This column carries the right end of a router's gantry beam. Take the middle of its foot as datum, x outward and y to the rear. It stands between a foot plate 170 mm wide in x and a head plate 767.5 mm above. The foot's bolt heads come in to y = ±198, the head's to x = −141 and +96. A cable duct 90 mm in diameter passes through both plates at y = −84 and must continue inside. A tool magazine hangs on the outer side; its cables leave through a 60 mm opening at y = −34, 616.5 up. An emergency-stop box sits on the rear, 436.5 up, on two M4 screws at (−20, −27) and (20, 27) from its centre, seen from behind, with a 10 mm lead hole. In a hard stop the beam pushes with 5,650 N along y, 956 above the foot. One per machine, 30 a year.

A hard stop bends the column along y, so I stand a 150 × 300 × 8 S235 tube with its long side that way. The moment is 5,650 × 956 = 5.4 kN·m on about 520 cm³, so the stress is 10 MPa. That is far below yield; the size is there for stiffness. A 500 N push at the head moves it by less than 0.01 mm.

The 150 mm width leaves 10 mm of foot plate on each side for a weld, and all bolt heads stay outside the tube. Inside, 134 × 284 mm takes the cable duct with room to spare.

The tube is sawn square to 767.5 mm. The 60 mm opening goes in the outer face; the two M4 threads and the lead hole go in the rear face, all through one wall.

CAD program (CadQuery, mm):

```python
"""Right upright."""

import cadquery as cq

GRIND = 0.5
GUIDE_H = 40
RAIL_PAD_T = 20
BED_TOP = 660
Y_RAIL_Z = BED_TOP + RAIL_PAD_T
UPRIGHT_TUBE = (150, 300, 8)
PLATE_T = 25 - 2 * GRIND
FLANGE_T = 20 - GRIND
FOOT_Z = Y_RAIL_Z + GUIDE_H
BEAM_Z = 1570
UPRIGHT_Z = FOOT_Z + PLATE_T + FLANGE_T
UPRIGHT_H = BEAM_Z - 2 * FLANGE_T - UPRIGHT_Z
STOP_BOX_SCREWS = (40, 54)
STOP_BOX_Z = 1200
LEAD_HOLE = 10
ARM_Y = -34
ARM_Z = 1280
ARM_FLANGE = (200, 200)
ARM_DUCT = 60
ARM_AXIS = ARM_Z + ARM_FLANGE[1] / 2
BOTH = (-1, 1)


def tube(section, length):
    """Cold-formed hollow section to EN 10219."""
    wide, high, wall = section
    bore = (
        cq.Workplane("XY")
        .rect(wide - 2 * wall, high - 2 * wall)
        .extrude(length)
        .edges("|Z")
        .fillet(wall)
    )
    return (
        cq.Workplane("XY")
        .rect(wide, high)
        .extrude(length)
        .edges("|Z")
        .fillet(2 * wall)
        .cut(bore)
    )


def stop_box_seat(side):
    """On the rear face of the left (-1) or right (1) upright."""
    return cq.Plane(
        origin=(0, side * UPRIGHT_TUBE[1] / 2, STOP_BOX_Z - UPRIGHT_Z),
        xDir=(1, 0, 0),
        normal=(0, side, 0),
    )


STOP_BOX_HOLES = [(i * STOP_BOX_SCREWS[0] / 2, i * STOP_BOX_SCREWS[1] / 2) for i in BOTH]


def upright_tube(side):
    return (
        tube(UPRIGHT_TUBE, UPRIGHT_H)
        .copyWorkplane(cq.Workplane(stop_box_seat(side)))
        .pushPoints(STOP_BOX_HOLES)
        .hole(4, UPRIGHT_TUBE[2])
        .pushPoints([(0, 0)])
        .hole(LEAD_HOLE, UPRIGHT_TUBE[2])
    )


upright = (
    upright_tube(1)
    .copyWorkplane(cq.Workplane("YZ", origin=(UPRIGHT_TUBE[0] / 2, 0, 0)))
    .pushPoints([(ARM_Y, ARM_AXIS - UPRIGHT_Z)])
    .hole(ARM_DUCT, UPRIGHT_TUBE[2])
)

result = upright
```
